Upper shell of a drone camera. Datum: top centre; x left, y forward, z down.

- A mounting plate with a 20 mm air hole in its middle lies on top, held by four M2.5 screws on a 25 mm square, reaching z = 2.8. They carry 113 g at 3 g.
- The lower shell starts at z = 6.8; leave 0.2 open. It is 39.8 mm over the flats and 41.8 over the corner lugs, with corner lips 0.9 thick and 0.9 high that enter this part.
- Four M2 screws on a 32 mm square, heads 4 × 1.6, clamp a 36.4 mm square board with its upper face at z = 4.2. At the rear, centred on x = −4, a tongue of the board 14.15 wide reaches y = −18.75.
- A 10 mm square processor at (−2, −1), face at z = 3.3, gives 2.5 W. Its thermal pad is 1 mm thick.
- Sockets cross the seam from z = 5.4: rear, 13.25 wide at x = −4 and 6.5 at x = 8.4; right, 9.5 at y = 7.2; left, an 11 mm card at y = 7.4.
- 20,000 yearly.

This shell is the processor's heat sink as well as a lid, so it is aluminium. At this volume it is die cast in A380, with 1 degree of draft on the walls outside and 2 inside, then tapped and painted. Nothing else follows the casting, so straight sides, or 0.7 degree in the groove for the board's tongue, would drag in the die. The roof's grooves, the lips' recesses, the tongue's groove and the sides of the windows therefore open at 2 degrees toward their mouths too; the window at x = 8.4 slopes more by its own shape. This draft adds 0.1 mm a side at most, and leaves 1 mm of wall behind the tongue.

Inside, a pedestal 10.7 mm square at its face comes down to z = 2.5. That squeezes the 1 mm pad to 0.8 mm, and the heat spreads into a 1.1 mm roof behind thirteen grooves, 1 mm wide at the bottom and 0.5 deep. The grooves run out at the front.

Four 5.5 mm bosses reach z = 3.4, which gives the mounting screws 2.8 mm of thread and stays 0.8 mm off the board. The case screws sit in 4.7 mm counterbores, 2 mm deep, so their heads stay below the mounting plate. Pads round them end at z = 4.2 and press on the board's corners. The rim stops at z = 6.6, so the screws clamp the board and not the seam. Windows in the rim clear the sockets.

CAD program (CadQuery, mm):

```python
"""Base top."""

import math
import cadquery as cq

CAST_DRAFT = 2
CAST_R = 0.6
FIT = 0.05  # the lower shell's lips have at least twice this as play a side
FAR = 80
MOUNT_PITCH = 25
MOUNT_THREAD = 2.5
BASE_FLAT, BASE_LUG, LUG_RAMP, LUG_R = 19.9, 20.9, (13.8, 16), 4.3
BASE_SEAM = 6.8
SEAM_GAP = 0.2
ROOM_HALF, ROOM_R, TOP_WALL = 18.6, 2.4, 1.1
FIN_H, FIN_GAP, FIN_PITCH, FIN_COUNT = 0.5, 1, 2, 13
CORNER_PITCH = 32
CORNER_PAD = 13.3
CORNER_SEAT = 2
CORNER_BORE = 4.7
LIP_W, LIP_H, LIP_FROM = 0.9, 0.9, 15.6  # locating lips in the corners
CAST_SKIN, PORT_PLAY = 1.08, 0.2  # wall left in front of a socket's groove, before draft, and the play round the sockets
CARD_TOP, CARD_SLIT = 5.2, 11.8  # the card's opening across the seam; the slit in this part is wide enough to pass a microSD card
BOARD_HALF, BOARD_T, VIDEO_Z, SPACER_H = 18.2, 1.2, 4.2, 4.4
CONTROL_Z = VIDEO_Z + BOARD_T + SPACER_H
PROCESSOR, PROCESSOR_H, PROCESSOR_AT, PAD_T = 10, 0.9, (-2, -1), 0.8
TONGUE_MARGIN = 0.45
GH_PITCH = 1.25
GH_ENDS = 4.5
GH_H = 4.25
HDMI_W = 6.5
HDMI_H = 2.9
NETWORK_X = -4
HDMI_X = 8.4
SIGNAL_Y = 7.2
CARD_Y = 7.4


def tan(angle):
    return math.tan(math.radians(angle))


def level(z):
    return cq.Workplane("XY", origin=(0, 0, z))


def four_ways(points):
    """A quarter of an outline, counter-clockwise from the x axis, mirrored into the whole."""
    half = points + [(-x, y) for x, y in points[::-1]]
    return half + [(-x, -y) for x, y in half]


def pins(diameter, pitch, start, end):
    """Four round bosses or cores that narrow from z = start toward z = end."""
    return level(start).rarray(pitch, pitch, 2, 2).circle(diameter / 2).extrude(end - start, taper=CAST_DRAFT)


def base_outline():
    side = [(BASE_FLAT, LUG_RAMP[0]), (BASE_LUG, LUG_RAMP[1])]
    points = four_ways(side + [(BASE_LUG, BASE_LUG)] + [(y, x) for x, y in side[::-1]])
    lugs = ">(1,1,0) or <(1,1,0) or >(1,-1,0) or <(1,-1,0)"
    return (
        cq.Sketch()
        .polygon(points + points[:1])
        .vertices(f"not({lugs})")
        .fillet(2)
        .reset()
        .vertices(lugs)
        .fillet(LUG_R)
        .reset()
    )


def base_room(z, grow=0):
    side = 2 * (ROOM_HALF - ROOM_R)
    return level(z).rect(side, side).offset2D(ROOM_R + grow)


def gh_width(ways):
    return (ways - 1) * GH_PITCH + GH_ENDS


def seam_opening(x, y, length, width, end):
    """A rectangular opening with its size at z = end; its sides open toward the seam, to leave the die."""
    spread = 2 * (BASE_SEAM - end) * tan(CAST_DRAFT)
    return (
        cq.Workplane("XY", origin=(x, y, BASE_SEAM))
        .rect(length + spread, width + spread)
        .extrude(end - BASE_SEAM, taper=CAST_DRAFT)
    )


def base_top_room():
    ceiling = FIN_H + TOP_WALL
    room = base_room(BASE_SEAM).extrude(ceiling - BASE_SEAM, taper=CAST_DRAFT)
    room = room.faces("<Z").edges().fillet(CAST_R)

    start, reach, radius = CORNER_PAD - 0.1, BASE_LUG + 1, 2.2
    pads = (
        level(ceiling)
        .rarray(start + reach, start + reach, 2, 2)
        .rect(reach - start - 2 * radius, reach - start - 2 * radius)
        .offset2D(radius)
        .extrude(VIDEO_Z - ceiling, taper=CAST_DRAFT)
    )
    pedestal = (  # takes the processor's heat
        level(ceiling)
        .center(*PROCESSOR_AT)
        .rect(PROCESSOR - 1, PROCESSOR - 1)
        .offset2D(1)
        .extrude(VIDEO_Z - PROCESSOR_H - PAD_T - ceiling, taper=10)
    )
    # a groove in the inside of the wall for the network socket
    pocket = seam_opening(
        NETWORK_X,
        1 + CAST_SKIN - BASE_FLAT,
        gh_width(8) + 2 * TONGUE_MARGIN + 2 * PORT_PLAY,
        2,
        VIDEO_Z - PORT_PLAY,
    )
    return (
        room.cut(pads)
        .cut(pins(2.2 * MOUNT_THREAD, MOUNT_PITCH, ceiling, VIDEO_Z - 0.8))
        .cut(pedestal)
        .union(pocket)
    )


rim = BASE_SEAM - SEAM_GAP
part = level(rim).placeSketch(base_outline()).extrude(-rim, taper=CAST_DRAFT / 2)

# the grooves between the fins run out at the front
grooves = (
    cq.Workplane("XY", origin=(0, FAR / 2 - BOARD_HALF, FIN_H))
    .rarray(FIN_PITCH, 1, FIN_COUNT, 1)
    .slot2D(FAR, FIN_GAP, 90)
    .extrude(-FIN_H, taper=-CAST_DRAFT)
)
mounts = (
    level(FIN_H)
    .rarray(MOUNT_PITCH, MOUNT_PITCH, 2, 2)
    .rect(2 * MOUNT_THREAD + 2, 2 * MOUNT_THREAD)
    .extrude(-FIN_H, taper=CAST_DRAFT)
)
part = part.cut(grooves.cut(mounts))

part = part.cut(base_top_room())

# recesses for the corner lips
play = 2 * FIT
lip_gap = 2 * (LIP_FROM - play)
recesses = (
    base_room(rim - LIP_H, LIP_W + play)
    .extrude(LIP_H, taper=-CAST_DRAFT)
    .cut(level(rim - LIP_H).rect(FAR, lip_gap).extrude(LIP_H, taper=CAST_DRAFT))
    .cut(level(rim - LIP_H).rect(lip_gap, FAR).extrude(LIP_H, taper=CAST_DRAFT))
)
part = part.cut(recesses)

# the four openings that lie across the seam
deck = VIDEO_Z + BOARD_T
for opening in [
    (NETWORK_X, -BASE_FLAT, gh_width(8) + 2 * PORT_PLAY, 4, deck - PORT_PLAY),
    (-BASE_FLAT, SIGNAL_Y, 4, gh_width(5) + 2 * PORT_PLAY, CONTROL_Z - GH_H - PORT_PLAY),
    (BASE_FLAT, CARD_Y, 4, CARD_SLIT, CARD_TOP),
]:
    part = part.cut(seam_opening(*opening))

grow = 0.15
half, top = HDMI_W / 2 + grow, HDMI_H + grow
hdmi_points = [(-half, top), (-half, 1.1), (1.1 - half, -grow), (half - 1.1, -grow), (half, 1.1), (half, top)]
hdmi_outline = cq.Sketch().polygon(hdmi_points + hdmi_points[:1]).vertices().fillet(0.4).reset()
part = part.cut(
    cq.Workplane("XZ", origin=(HDMI_X, -BASE_FLAT, deck)).placeSketch(hdmi_outline).extrude(2, both=True)
)

# corner screws
part = part.cut(pins(CORNER_BORE, CORNER_PITCH, 0, CORNER_SEAT))
part = part.cut(pins(2.6, CORNER_PITCH, CORNER_SEAT, VIDEO_Z))

# mount threads
part = part.cut(
    level(0).rarray(MOUNT_PITCH, MOUNT_PITCH, 2, 2).circle(MOUNT_THREAD / 2).extrude(BASE_SEAM)
)

result = part
```
